Behind a milling machine's column, belts run over three pulleys. They need a hinged cover that opens for shifting belts. Positions in mm: x to the operator's right from the middle, z from the floor, y rearward from the fixed frame it closes on.
1. Pulleys: 231 across at z 1,175; 287 across at z 794, with a hub reaching y 117.
2. The motor's plate is 256 wide and comes down to z 280.
3. From z 1,295 upward the turret swings across the frame's edge.
4. Hinge axis: x 171, y 5, with hinges at z 360 and 880.
5. A 20 mm lock barrel sits at x -128, z 622.
6. An interlock's tongue is held inside at x -105, z 1,005, by two M4 screws, 28 apart upright.
7. The motor, at z 414, needs air; fingers must stay out.
8. 200 a year.

A cover this large, at 200 a year, is cheapest in sheet. It is cut by laser from 1.21 mm DC01, folded into a pan and welded at the corners. The flanges all round stiffen the thin sheet, and the door weighs about 6 kg, easy to swing by hand.

The flanges are 128 mm deep, which leaves 9.5 mm behind the idler's hub, and their edges close on the frame. The door is 332 mm wide as far as z 960, about 21 mm clear of the largest pulley on each side. Above that it narrows to 240 mm, following the smaller top pulley.

The top edge has little room. The upper pulley reaches z 1,290.3 and the turret starts at 1,295, so the door ends at 1,294. That leaves about 2.5 mm inside and 1 mm outside.

Ten slots of 90 x 5 mm near the bottom let in air for the motor. They are too narrow for a finger.

The part in CadQuery (millimetres):

```python
"""Guard door, lying on its outer face: x is the brief's x, y the height from the floor, and z runs toward the frame, which lies at z = 128."""

from math import radians, sqrt, tan
import cadquery as cq

Z = cq.Vector(0, 0, 1)
CLEAR = {3: 3.4, 4: 4.5, 5: 5.5, 6: 6.6, 8: 9, 10: 11, 12: 13.5, 16: 17.5}
GUARD_HALF = [(166, 262), (166, 960), (120, 1294)]  # the turret swings over it
GUARD_T = 1.21
GUARD_DEEP = 128
GUARD_LOCK = (-128, 622)
DOOR_SWITCH_Z = 60
DOOR_KEY_LEAN = 17


def mirrored(half):
    """A whole outline from its right half."""
    return [*half, *((-u, v) for u, v in reversed(half))]


def inset(points, by):
    """An anticlockwise outline moved inward."""
    corners = [cq.Vector(*p) for p in points]
    ways = [(b - a).normalized() for a, b in zip(corners, corners[1:] + corners[:1])]
    return [c + Z.cross(u + v) * (by / (1 + u.dot(v))) for c, u, v in zip(corners, ways[-1:] + ways[:-1], ways)]


def pan(points, depth, t):
    """A folded pan: a floor of this outline (anticlockwise, outside sizes) on z = 0, with a flange up from each edge; the flanges meet corner to corner, where they are welded."""
    inner = inset(points, 2 * t)
    ways = [(b - a).normalized() for a, b in zip(inner, inner[1:] + inner[:1])]
    body = cq.Workplane("XY").polyline([(p.x, p.y) for p in inner]).close().extrude(t)
    turns = [u.getAngle(v) for u, v in zip(ways[-1:] + ways[:-1], ways)]
    ears = [t * tan(turn / 2) - 0.1 if turn > radians(45) else -0.2 for turn in turns]
    k = sqrt(0.5)
    for a, b, way, start, end in zip(inner, inner[1:] + inner[:1], ways, ears, ears[1:] + ears[:1]):
        length = (b - a).Length
        out = way.cross(Z)
        flange = (
            cq.Workplane(cq.Plane(a + way * 0.2, out, way * -1))
            .moveTo(0, 0)
            .threePointArc((2 * t * k, 2 * t * (1 - k)), (2 * t, 2 * t))
            .lineTo(2 * t, depth)
            .lineTo(t, depth)
            .lineTo(t, 2 * t)
            .threePointArc((t * k, t * (2 - k)), (0, t))
            .close()
            .extrude(-(length - 0.4))
        )
        wall = (
            cq.Workplane(cq.Plane(a - way * start, out, way * -1))
            .moveTo(t, 2 * t + 0.5)
            .rect(t, depth - 2 * t - 0.5, centered=False)
            .extrude(-(length + start + end))
        )
        body = body.union(flange).union(wall)
    return body


INTERLOCK = (-125, 990)
DOOR_KEY_REACH = GUARD_DEEP - GUARD_T - DOOR_SWITCH_Z
DOOR_KEY = (INTERLOCK[0] + DOOR_KEY_REACH * tan(radians(DOOR_KEY_LEAN)), INTERLOCK[1] + 15)
DOOR_KEY_SCREWS = [(DOOR_KEY[0], DOOR_KEY[1] + v) for v in (-14, 14)]


def make_guard_door():
    lock = cq.Workplane("XY").center(*GUARD_LOCK).circle(20.2 / 2).extrude(GUARD_T)
    screws = cq.Workplane("XY").pushPoints(DOOR_KEY_SCREWS).circle(CLEAR[4] / 2).extrude(GUARD_T)
    slots = (
        cq.Workplane("XY")
        .pushPoints([(u, v) for v in range(285, 345, 12) for u in (-55, 55)])
        .slot2D(90, 5)
        .extrude(GUARD_T)
    )
    return pan(mirrored(GUARD_HALF), GUARD_DEEP, GUARD_T).cut(lock).cut(screws).cut(slots)


result = make_guard_door()
```
